Design the folding blade of a two-blade drone rotor that turns clockwise seen from above. It swings on an upright pivot 22 mm from the rotor's axis, on a bronze bush 8 mm across and 6 mm long, and the hub leaves 6.2 mm of height for it between friction washers 9 mm across. In hover each blade lifts 12.2 N at 3,000 rpm, and at full thrust 24 N at 4,200 rpm. The next rotor's axis is 636 mm away, so the blade must end within 296 mm of its pivot. It flies in rain and sun; 480 are needed a year.

At 480 a year of one twisted shape, with every blade near the same weight, moulding pays. PA6-GF30 gives the stiffness.

The blade reaches 283 mm from the pivot. In hover the air comes down at about 6 m/s, so 190 mm out it meets the blade at 5°; a pitch of 9.5° leaves some 4° to lift with. The chord peaks at 47 mm and narrows to the tip.

The root decides the strength. The pull at full speed is about 0.036 kg × 440² × 0.134 m = 930 N. Beside the bush the eye has 14 x 6.2 mm, or 11 MPa on average. The neck is a full oval of 20 x 5 mm. Hover lift bends it to about 37 MPa at its weakest, before the pull straightens it, and a 3 mm fillet all round softens the step to the eye. Spin tests must confirm its life.

Edges are 0.9 mm blunt so that they fill. The gate is at the eye, the thickest place, which packs last.

The part in CadQuery (millimetres):

```python
"""Propeller blade CW."""

import math
import cadquery as cq

BLADE_ROOT_T = 6.2
BLADE_EYE_R = 11
BLADE_EDGE = 0.9
BLADE_NECK = (24, 55)  # between these stations the oval neck runs out into the aerofoil
BLADE_FILLET, BLADE_EYE_CROWN = 3, 0.5  # the neck blends into the eye all round; the eye's rim is crowned, for draft
BLADE_BUSH = (4, 8, 6)
BLADE_ROWS = [  # from the pivot: station, chord, pitch angle, thickness, sweep, rise
    (2, 19, 0, 6, 0, 0), (13, 20, 1, 5, 0, 0), (24, 22, 7, 4.5, -1, 0.4), (38, 28.5, 13.5, 4.3, -2, 0.5), (55, 37, 16.5, 4.3, -3, -0.1), (75, 44, 16.5, 4.2, -4, -0.9),
    (100, 47, 15, 4, -4, -1.9), (130, 45, 12.5, 3.6, -4, -3), (160, 41, 11, 3.2, -4, -3.6), (190, 36, 9.5, 2.8, -4, -4), (220, 31, 8.5, 2.4, -4, -4.4),
    (245, 26, 7.5, 2, -4, -4.8), (263, 20, 7, 1.7, -4, -5), (276, 14, 6.5, 1.4, -5, -5.2), (283, 7, 6.5, 1.2, -6, -5.3)]


def blade_point(row, spin, share, lift=0.0):
    """A point at this share of the chord from the leading edge, lift above the chord line."""
    x, chord, angle, _, sweep, rise = row
    y = (0.5 - share) * chord * math.cos(math.radians(angle))
    return cq.Vector(x, spin * (y + sweep), rise + y * math.tan(math.radians(angle)) + lift)


def blade_section(row, spin):
    """An aerofoil with blunt edges; it is an even, full oval at the neck and has most of its thickness on top further out."""
    foil = min(max((row[0] - BLADE_NECK[0]) / (BLADE_NECK[1] - BLADE_NECK[0]), 0), 1)
    upper = 0.5 + 0.35 * foil
    shares = [0, 0.04, 0.12, 0.25, 0.4, 0.6, 0.8, 1]
    oval, aerofoil = [0, 0.48, 0.82, 0.97, 1, 0.98, 0.8, 0], [0, 0.42, 0.76, 0.98, 1, 0.8, 0.45, 0]
    swell = [a + (b - a) * foil for a, b in zip(oval, aerofoil)]
    top, low = ([blade_point(row, spin, s, side * (BLADE_EDGE / 2 + part * w * (row[3] - BLADE_EDGE))) for s, w in zip(shares, swell)] for side, part in ((1, upper), (-1, 1 - upper)))
    steps = [s ** 0.8 for s in shares]
    return cq.Wire.assembleEdges([
        cq.Edge.makeSpline(top, parameters=steps),
        cq.Edge.makeLine(top[-1], low[-1]),
        cq.Edge.makeSpline(low, parameters=steps),
        cq.Edge.makeLine(low[0], top[0]),
    ])


def blade(spin):
    half, tall = BLADE_ROOT_T / 2, BLADE_ROOT_T / 2 + BLADE_FILLET + 1
    eye = (
        cq.Workplane("XZ")
        .moveTo(BLADE_EYE_CROWN - BLADE_EYE_R, -tall)
        .threePointArc((-BLADE_EYE_R, 0), (BLADE_EYE_CROWN - BLADE_EYE_R, tall))
        .lineTo(0, tall)
        .lineTo(0, -tall)
        .close()
        .revolve(360, (0, 0, 0), (0, 1, 0))
    )
    # the edges where the neck enters the eye
    joint = cq.selectors.BoxSelector((0, -BLADE_EYE_R - 1, -half - 1), (BLADE_EYE_R + 1, BLADE_EYE_R + 1, half + 1))
    piece = (
        cq.Workplane(obj=cq.Solid.makeLoft([blade_section(row, spin) for row in BLADE_ROWS]))
        .union(eye)
        .edges(joint)
        .fillet(BLADE_FILLET)
    )
    for lo, hi in ((-tall, -half), (half, tall)):  # the eye's flat faces run out over the fillet
        piece = piece.cut(cq.Workplane("XY").workplane(offset=lo).circle(BLADE_EYE_R + BLADE_FILLET).extrude(hi - lo))
    bore = cq.Workplane("XY").workplane(offset=-half).circle((BLADE_BUSH[1] - 0.06) / 2).extrude(BLADE_ROOT_T)
    return piece.cut(bore)


result = blade(-1)
```
